The casing of a vacuum pump needs a rear end panel, where the drive passes out to the motor. It also steadies the casing against the motor's leg and shows the mechanic which way the shaft must turn: anticlockwise, seen from the motor.

Datum: shaft axis at the panel's outer face; y toward the tank, z up, in mm.

- The casing's top and side are one 1.5 mm steel sheet, outer faces at z = 155 and y = -135. Its flats end 7.5 in front of the datum; only its rounded corner, 4.5 in radius, runs on.
- The motor bracket is a 78 mm round barrel on the axis.
- The motor leg stands 10 behind the panel. An M6 bolt comes through it at (-58, -73), inside a 15 mm spacer sleeve that fills the gap.
- The tank's side is at y = 93, the floor at z = -135.

The complete casing slides on sideways toward the tank, with the bracket and leg in place. A hand leaning on the casing with 200 N puts up to 310 N on the bolt, in the panel's plane. Make 400 a year.

Because the casing slides on past the bracket, the panel can't surround it. I leave it open below and toward the tank: a band across the top and one leg down the outer side. The inner corner has a 45 mm radius about the shaft, 6 mm clear of the barrel.

It is 1.5 mm steel, like the sheet it joins, cut by laser and bent along two edges. The lips reach 7.5 mm forward and butt against the casing's flats, so the weld lies on a flat face and can be dressed. They stop short of the corner, which the casing's own bend fills.

The leg has an 8 mm hole for an M6 weld nut, since a loose nut is hard to reach inside the fitted casing. The leg's flat is 85 mm wide. With the bolt 118 mm below the band, even 310 N straight sideways gives about 310 x 118 / (1.5 x 85² / 6) = 20 MPa.

The arrow, 50 mm long, is cut through above the shaft, so it can't peel off like a label.

CAD program (FreeCAD, mm):

```python
"""Hood back. Here z = 0 is the floor; the shaft's axis lies at z = AXIS_Z."""

import FreeCAD as App
import Part
from FreeCAD import Vector
from math import sqrt

AXIS_Z = 135
FOOT_H = 30
TANK_H = 260
BRACKET_D = 78
HOOD_SIDE = -135
HOOD_EDGE = 91
HOOD_LOW = 23
HOOD_T = 1.5
HOOD_R = 4.5
HOOD_LIP = 7.5
HOOD_TOP = FOOT_H + TANK_H
ARROW_Z = 260  # the way of rotation is cut in the hood's back
STAY_AT = (-58, -73)
WELD_NUT_HOLE = 8
X, Y, Z = Vector(1, 0, 0), Vector(0, 1, 0), Vector(0, 0, 1)


def outline(before, arc, after):
    """Closed wire of straight lines with one arc, given by three points."""
    start, middle, end = arc
    return Part.Wire(
        Part.makePolygon(before + [start]).Edges
        + [Part.Arc(start, middle, end).toShape()]
        + Part.makePolygon([end] + after + [before[0]]).Edges
    )


def hood_face():
    """The flat of an end of the hood in y and z, as far as its two bends."""
    side, top = HOOD_SIDE + HOOD_R, HOOD_TOP - HOOD_R
    r = BRACKET_D / 2 + 6
    face = Part.Face(outline(
        [Vector(0, side, HOOD_LOW), Vector(0, -r, HOOD_LOW)],
        [Vector(0, -r, AXIS_Z), Vector(0, -r / sqrt(2), AXIS_Z + r / sqrt(2)), Vector(0, 0, AXIS_Z + r)],
        [Vector(0, HOOD_EDGE, AXIS_Z + r), Vector(0, HOOD_EDGE, top), Vector(0, side, top)],
    ))
    hole = Part.Circle(Vector(0, STAY_AT[0], AXIS_Z + STAY_AT[1]), X, WELD_NUT_HOLE / 2)
    arrow = [(-25, 0), (-11, -6), (-11, -2.5), (25, -2.5), (25, 2.5), (-11, 2.5), (-11, 6), (-25, 0)]
    arrow = Part.makePolygon([Vector(0, a, ARROW_Z + b) for a, b in arrow])
    face = face.cut(Part.Face(Part.Wire(hole.toShape())))
    return face.cut(Part.Face(arrow)).Faces[0]


def lip(start, out, along):
    """Bend and lip at an edge of the flat."""
    def at(a, depth):
        return start + out * a - X * depth

    inner = HOOD_R - HOOD_T
    c = 1 / sqrt(2)
    outer_arc = Part.Arc(at(0, 0), at(HOOD_R * c, HOOD_R * (1 - c)), at(HOOD_R, HOOD_R))
    inner_arc = Part.Arc(at(inner, HOOD_R), at(inner * c, HOOD_R - inner * c), at(0, HOOD_T))
    profile = Part.Wire(
        [outer_arc.toShape()]
        + Part.makePolygon([at(HOOD_R, HOOD_R), at(HOOD_R, HOOD_LIP), at(inner, HOOD_LIP), at(inner, HOOD_R)]).Edges
        + [inner_arc.toShape(), Part.makeLine(at(0, HOOD_T), at(0, 0))]
    )
    return Part.Face(profile).extrude(along)


y, z = HOOD_SIDE + HOOD_R, HOOD_TOP - HOOD_R
end = hood_face().extrude(X * -HOOD_T)
end = end.fuse(lip(Vector(0, y, z), Z, Y * (HOOD_EDGE - y)))
end = end.fuse(lip(Vector(0, y, HOOD_LOW), Y * -1, Z * (z - HOOD_LOW)))

result = end.removeSplitter()
Part.show(result)
```
